A satellite antenna sits on top of a robotic mower's rear, under this cap. The cap keeps rain and hose jets off it and must let its signals through.

Heights in mm above the base's flange:
- The base has a flange 151 across, and on it a round spigot 140 across and 6 high. An O-ring with a 3.5 cord lies round the spigot, its middle 1.8 up.
- Four posts of the base end 2 up, on a circle of 124, at 45° to the axes. Screws of 2.9 come up through them.
- The antenna is 50 × 50, in the middle, and reaches 18.6 up. It stands on a steel disc 110 across, whose screws reach 7 up. Nothing may touch it.
- The ring must not be cut or rolled when the cap is pushed on, nor creep upward later.
- Full sun for years. One per mower, 50,000 a year.

Metal would blind the antenna, so the cap is plastic, and sunlight points to ASA. It is a shallow dome 154 mm across and 32 mm high, 2.5 mm thick in the middle. That leaves about 11 mm of air above the antenna, and the curve lets water run off.

The bore is 145.4 mm. The ring on its spigot measures 147 mm outside, so a sharp edge would shave it. The mouth therefore opens at 20° over 2.4 mm to just over 147 mm, with a rounded inner corner: the ring enters freely and is then squeezed by about 0.6 mm. Twelve short ribs end 3.7 mm above the flange and keep the ring from climbing.

Four slender bosses hang from the dome to the base's posts and take the screws from below, so the outside has no hole. Everything draws in one direction, and a plain two-plate mould will do.

The model, in CadQuery:

```python
"""Antenna cap; the base's flange lies at z = 254."""

import math
import cadquery as cq

THIN = 2.5  # small mouldings
CORE_DRAFT = 0.6  # ribs, bosses and bores
SMALL_BOSS = 6
SMALL_PILOT = 2.4
ANTENNA_RADIUS = 77
ANTENNA_SEAM = 254
ANTENNA_TOP = 286
ANTENNA_LEAD_IN = (2.4, 20)  # length and angle in the cap's mouth, for its O-ring, ISO 3601-2


def slope(angle):
    return math.tan(math.radians(angle))


def outline(points):
    """The outline with its corners rounded."""
    corners = [cq.Vector(*p[:2]) for p in points]
    profile = cq.Workplane("XZ")
    for k, corner in enumerate(corners):
        a, b = (corners[k - 1] - corner).normalized(), (corners[(k + 1) % len(corners)] - corner).normalized()
        radius, half = points[k][2] if len(points[k]) > 2 else 0, math.acos(a.dot(b)) / 2
        reach = radius / math.tan(half)
        start, end = corner + a * reach, corner + b * reach
        profile = profile.lineTo(start.x, start.y) if k else profile.moveTo(start.x, start.y)
        if radius:
            middle = corner + (a + b).normalized() * (radius / math.sin(half) - radius)
            profile = profile.threePointArc((middle.x, middle.y), (end.x, end.y))
    return profile.close()


def lathe(profile):
    """Revolves a profile of corners (radius, level) about the z axis."""
    return outline(profile).revolve(360, (0, 0, 0), (0, 1, 0))


r, seam, top = ANTENNA_RADIUS, ANTENNA_SEAM, ANTENNA_TOP
bore, (lead_in, angle) = r - 4.3, ANTENNA_LEAD_IN

cap = lathe([
    (bore, seam + lead_in, 1),
    (bore + lead_in * slope(angle), seam),
    (r, seam),
    (r - 1, top - 10, 2.5),
    (52, top - 3.5, 100),
    (20, top, 150),
    (0, top),
    (0, top - THIN),
    (20, top - THIN, 150),
    (52, top - 6, 100),
    (r - 4.7, top - 12, 1),
])

# they keep the ring down
inner, outer, thick = 70.4, r - 3, 1.5
root, tip = top - 10.5, seam + 3.7
growth = 2 * (root - tip) * slope(CORE_DRAFT)
ribs = (
    cq.Workplane("XY", origin=(0, 0, root))
    .polarArray((inner + outer) / 2, 0, 360, 12)
    .rect(outer - inner + growth, thick + growth)
    .extrude(tip - root, taper=CORE_DRAFT)
)

# Bosses for thread-forming screws, with their pilot holes.
root, tip, depth = top - 8, seam + 2, 19
height = root - tip
boss = cq.Solid.makeCone(SMALL_BOSS / 2, SMALL_BOSS / 2 + height * slope(CORE_DRAFT), height)
pilot = cq.Solid.makeCone(SMALL_PILOT / 2, SMALL_PILOT / 2 - depth * slope(CORE_DRAFT), depth)
places = cq.Workplane("XY", origin=(0, 0, tip)).polarArray(62, 45, 360, 4)
bosses = places.eachpoint(boss, useLocalCoordinates=True)
pilots = places.eachpoint(pilot, useLocalCoordinates=True)

result = cap.union(ribs).union(bosses).cut(pilots)
```
